Forty stub axles a year are needed for a small rover, each carrying one wheel outside its body. Take the wheel-side face of the outer bearing as zero. Two sealed bearings of 12 mm bore, with inner rings 17.5 mm across, lie from 0 to 14 and from 44.5 to 58.5 inboard. Between them sits a chain sprocket with a 12 mm bore and a 4 mm keyway, from 24 to 37.4 inboard. A 10 mm collar fits against the inboard face of each bearing. The wheel hub, aluminium with the same bore and keyway, reaches from 21 to 57 outboard and is held by a 12 mm shaft circlip. The wheel loads the axle with 135 N at 52.5 outboard, 95 N sideways at the tyre's 127 mm radius and 6.3 N m of torque; the chain pulls 413 N. It goes in from outside, into damp air with ammonia.

Bending at the outer bearing's middle is 135 × 59.5 + 95 × 127 = 20 N m. In a 12 mm shaft that gives 118 MPa, so plain C45 will do. It is turned from bar and zinc plated, with the seats masked.

A 15 mm shoulder fills the 21 mm between bearing and hub and locates both. It stays inside the 17.5 mm inner ring, so it can't rub on the seal. Only the outer bearing's seat is 12.01 mm, a light press. The rest is 11.98 mm, so the axle slides through the inner bearing from outside.

The torque puts 6.3 / 0.006 = 1,050 N on each key. The steel sprocket takes that on a 10 mm key; the softer hub gets 20 mm. Both keyways lie on the same side and are milled in one set-up. The circlip's groove sits 0.1 mm beyond the hub. Overall length is 129.5 mm.

The model, in CadQuery:

```python
"""Axle. z counts outboard from the rover's middle; the outer bearing's wheel-side face lies at z = 183.5."""

import cadquery as cq

TRACK = 472
WHEEL_X = TRACK / 2
PLATE = 3
TUB_X = 175
INNER_X = 135
INNER_IN = INNER_X - PLATE / 2
SHAFT_D, SHAFT_PLAY, SEAT_GRIP, SHOULDER_D = 12, 0.02, 0.01, 15
BEARING = (SHAFT_D, 17.5, 28, 32, 14)  # 2201-2RS: bore, inner ring, seal, outside, width; it takes up 1.5 degrees of misalignment
BEARING_W = BEARING[-1]
PILOT_L = 7
LIP_T = 1.5
BEARING_Z = LIP_T - PILOT_L  # the bearing's seat, from the housing's flange
CLIP_Z = BEARING_Z + BEARING_W
SHAFT_CLIP = (11.5, 1.1, 1)  # DIN 471 12
COLLAR_L = 10
KEY = 4
KEY_SINK = 2.5
KEY_FLOOR = SHAFT_D / 2 - KEY_SINK
SHOULDER_X = TUB_X + CLIP_Z
AXLE_IN = INNER_IN - CLIP_Z - COLLAR_L - 1
LEAD_IN = 0.5
RIM_T = 2
HUB_L = 29.5
RECESS_Z = 6.5
HUB_FACE = WHEEL_X - RIM_T
HUB_IN, HUB_OUT = HUB_FACE - HUB_L, HUB_FACE + RECESS_Z
HUB_GROOVE = HUB_OUT + 0.1  # the circlip's groove, clear of the longest hub
AXLE_OUT = HUB_OUT + 3
KEYS = ((153, 10), (221, 20))  # middle and length, for sprocket and hub

groove_d, groove_w, _ = SHAFT_CLIP
shaft = cq.Workplane("XY", origin=(0, 0, AXLE_IN)).circle((SHAFT_D - SHAFT_PLAY) / 2).extrude(AXLE_OUT - AXLE_IN)
seat = cq.Workplane("XY", origin=(0, 0, SHOULDER_X - BEARING_W)).circle((SHAFT_D + SEAT_GRIP) / 2).extrude(BEARING_W)
shoulder = cq.Workplane("XY", origin=(0, 0, SHOULDER_X)).circle(SHOULDER_D / 2).extrude(HUB_IN - SHOULDER_X)
groove = cq.Workplane("XY", origin=(0, 0, HUB_GROOVE)).circle(SHAFT_D).circle(groove_d / 2).extrude(groove_w)

axle = shaft.faces("<Z or >Z").edges().chamfer(LEAD_IN).union(seat).union(shoulder).cut(groove)
for middle, length in KEYS:
    axle = axle.cut(cq.Workplane("YZ", origin=(KEY_FLOOR, 0, middle)).slot2D(length, KEY, 90).extrude(KEY))

result = axle
```
